- Hinge pin of a sprung, unpowered ankle in a leg exoskeleton. The foot swings 15° each way at every step.
- Datum: outer face of the joint.
- Two plates, together 28 mm thick, hold the pin in 10 mm bores. The bores give 7 mm of support at the outer side and 5.8 at the inner.
- Between them is the foot's stirrup, 12 mm thick, with a PTFE-lined bush of 10.02 mm bore.
- Load: 500 N across the pin. Separate thrust washers take the tilting moment.
- Room: a cable clip begins 14 mm from the axis on the outer face. The wearer's ankle is beside the inner face, so at most 5 mm may stand out there.
- Must come out with hand tools for service. Sweat and wet cleaning.
- Make 120 a year.

The bush fixes the diameter; I turn the pin to 9.96 mm so that it slides in by hand. Between the middles of its two supports it spans 21.6 mm. With 500 N spread over the stirrup, the bending moment is 500 x 21.6 / 4 - 500 x 12 / 8 = 1950 N mm, or 20 MPa. Strength is no issue, so I choose 303 stainless, which machines freely and stands the cleaning.

A 14 mm head, 2 mm thick, stops it on the outer face, well clear of the clip. At the other end an 8 mm groove takes a standard snap-on clip. The groove begins 28.3 mm under the head, which leaves 0.3 mm of end play over the 28 mm of plates.

The tip stands only 3.3 mm out beside the ankle. Its edge and the head's are chamfered 0.5 mm. Everything is turned from one bar.

The model, in CadQuery:

```python
"""Ankle pin."""

import cadquery as cq

LINK_T = 12
FIT = 0.02
ANKLE_PIN = 10
CHEEK_T = 16
ANKLE_GRIP = LINK_T + CHEEK_T + 0.3


def turned(*corners):
    """Revolves an outline of (diameter, z) about Z."""
    outline = cq.Workplane("XZ").polyline([(d / 2, z) for d, z in corners]).close()
    return outline.revolve(360, (0, 0, 0), (0, 1, 0))


def lead_ins(part, rims, size=0.3):
    """Chamfers the round edges given as (diameter, z)."""
    rounds = part.edges("%CIRCLE")
    return rounds.filter(
        lambda e: any(abs(2 * e.radius() - d) < 0.1 and abs(e.Center().z - z) < 0.01 for d, z in rims)
    ).chamfer(size)


d, groove = ANKLE_PIN - 2 * FIT, -ANKLE_GRIP  # DIN 6799 groove 8
p = turned((0, 2), (14, 2), (14, 0), (d, 0), (d, groove), (8, groove), (8, groove - 1.05), (d, groove - 1.05), (d, groove - 3), (0, groove - 3))
result = lead_ins(p, [(d, groove - 3), (14, 2)], 0.5)
```
